This base of a linear stage bolts to an optical table and carries guides and magnet track. Millimetres from the middle of its underside, x along travel.
- Table: M6 from above, 25 mm grid.
- Rails, 15 wide, centred on y ±50.5 at z 13.5; M4 at x ±30, ±90, ±150. The +y rail is located by its outer side, the other set parallel.
- Ball blocks pass 5.8 above the seats, over |y| 33.5 to 67.5.
- Track: underside z 12.5, y −24 (located) to 19; M3 at y −20, x −110 to 130 every 30, except 10.
- End housings rest at z 12.5 beyond x ±195, with room to ±205.7. Their M4 screws at (±201.5, ±50) enter 8 and pull 5.2 kN in a crash.
- Side covers on y ±68.5; M2 at z 6, x −171.5, 4.5, 180.5.
- Load 200 N, 30 N m; dry; 250 a year.

Rails and track must lie true to each other, so I mill the base from 6061-T6 plate. A casting would still need every seat milled. All seats and shoulders face up and can be cut in one set-up.

A 3 mm shoulder at y 58 locates one rail and stays 2.8 mm under the blocks. The opposite shoulder stands at −58.5, which leaves the second rail 0.5 mm for setting. The track floor lies 1 mm below the rail seats, and that step locates the track's back. This floor also has two recesses 0.5 mm deep, from y −8 to 8 and from 17 to 30. It has eight M3 holes for the track's eight screws: their 30 mm row skips x 10, where a ninth hole would have no mate.

Eight table holes lie at x ±62.5 and ±162.5, y ±37.5. An M6 head is 6 mm high and would hit the blocks, so it sinks into a 7 mm counterbore, with 6.5 mm of metal below.

The end ledges are 12.5 mm thick and tapped through. In a crash their threads see 5200 / (π × 4 × 8) = 52 MPa, against about 200 in shear.

CAD program (CadQuery, mm):

```python
"""Base."""

import cadquery as cq

PITCH = {2: 0.4, 3: 0.5, 4: 0.7, 6: 1}
CLEAR = {2: 2.4, 3: 3.4, 4: 4.5, 6: 6.6}
CBORE = {3: (6.5, 3.3), 4: (8, 4.3), 6: (11, 7)}  # diameter, depth
THREAD_DEPTH = 6.5  # blind threads
WIDTH, HALF_BED = 141, 195
RAIL_W = 15
RAIL_Y = 50.5
RAIL_HOLES = [60 * (k - 2.5) for k in range(6)]
RAIL_SCREWS = [(x, s * RAIL_Y) for s in (-1, 1) for x in RAIL_HOLES]
COVER_T = 2
COVER_X = 4.5
COVER_HOLES, COVER_HOLE_Z = [-176, 0, 176], 6
BASE_L, BASE_W, BASE_CORNER = 411, WIDTH - 2 * COVER_T, 3
FLOOR_Z, SEAT_Z, SHOULDER_Z = 12.5, 13.5, 16.5
SEAT_Y, DATUM_Y = 30, RAIL_Y + RAIL_W / 2
FREE_Y = -DATUM_Y - 0.5  # the second rail is set parallel to the first
FLOOR_STEPS, STEP_DEPTH = [(-8, 8), (17, SEAT_Y)], 0.5
TABLE_HOLES = [(x, y) for x in (-162.5, -62.5, 62.5, 162.5) for y in (-37.5, 37.5)]  # optical table: M6 on a 25 mm grid
END_SCREW_X = 201.5
END_SCREW_Y = 50
END_SCREWS = [(i * END_SCREW_X, j * END_SCREW_Y) for i in (-1, 1) for j in (-1, 1)]
POLE, POLES = 15, 18
TRACK_L = POLE * POLES
TRACK_BACK = -24
TRACK_SCREW_Y = -20
YOKE_MOUNTS = [(25 - TRACK_L / 2 + 2 * POLE * k, TRACK_SCREW_Y) for k in range(POLES // 2) if k != POLES // 4]  # no track screw enters the base at x 10


def channel(y0, y1, z):
    """A full-length cutter from z up to the shoulders."""
    return cq.Workplane("XY", origin=(0, (y0 + y1) / 2, z)).box(
        BASE_L, y1 - y0, SHOULDER_Z - z, centered=(True, True, False)
    )


base = (
    cq.Workplane("XY")
    .box(BASE_L, BASE_W, FLOOR_Z, centered=(True, True, False))
    .edges("|Z")
    .chamfer(BASE_CORNER)
)
bed = cq.Workplane("XY", origin=(0, 0, FLOOR_Z)).rect(2 * HALF_BED, BASE_W).extrude(SHOULDER_Z - FLOOR_Z)
base = (
    base.union(bed)
    .cut(channel(FREE_Y, DATUM_Y, SEAT_Z))
    .cut(channel(TRACK_BACK, SEAT_Y, FLOOR_Z))
)
for y0, y1 in FLOOR_STEPS:
    base = base.cut(channel(y0, y1, FLOOR_Z - STEP_DEPTH))

seat = cq.Workplane("XY", origin=(0, 0, SEAT_Z))
base = base.copyWorkplane(seat).pushPoints(TABLE_HOLES).cboreHole(CLEAR[6], *CBORE[6])
base = base.copyWorkplane(seat).pushPoints(RAIL_SCREWS + END_SCREWS).hole(4)
base = base.copyWorkplane(seat).pushPoints(YOKE_MOUNTS).hole(3)

# blind M2 threads for the covers, front and back
front = cq.Workplane("XZ", origin=(0, -BASE_W / 2, 0))
back = cq.Workplane("ZX", origin=(0, BASE_W / 2, 0))
for side, points in (
    (front, [(COVER_X + h, COVER_HOLE_Z) for h in COVER_HOLES]),
    (back, [(COVER_HOLE_Z, COVER_X + h) for h in COVER_HOLES]),
):
    base = (
        base.copyWorkplane(side)
        .pushPoints(points)
        .cboreHole(2 - PITCH[2], 2, THREAD_DEPTH, THREAD_DEPTH + 3 * PITCH[2])
    )

result = base
```
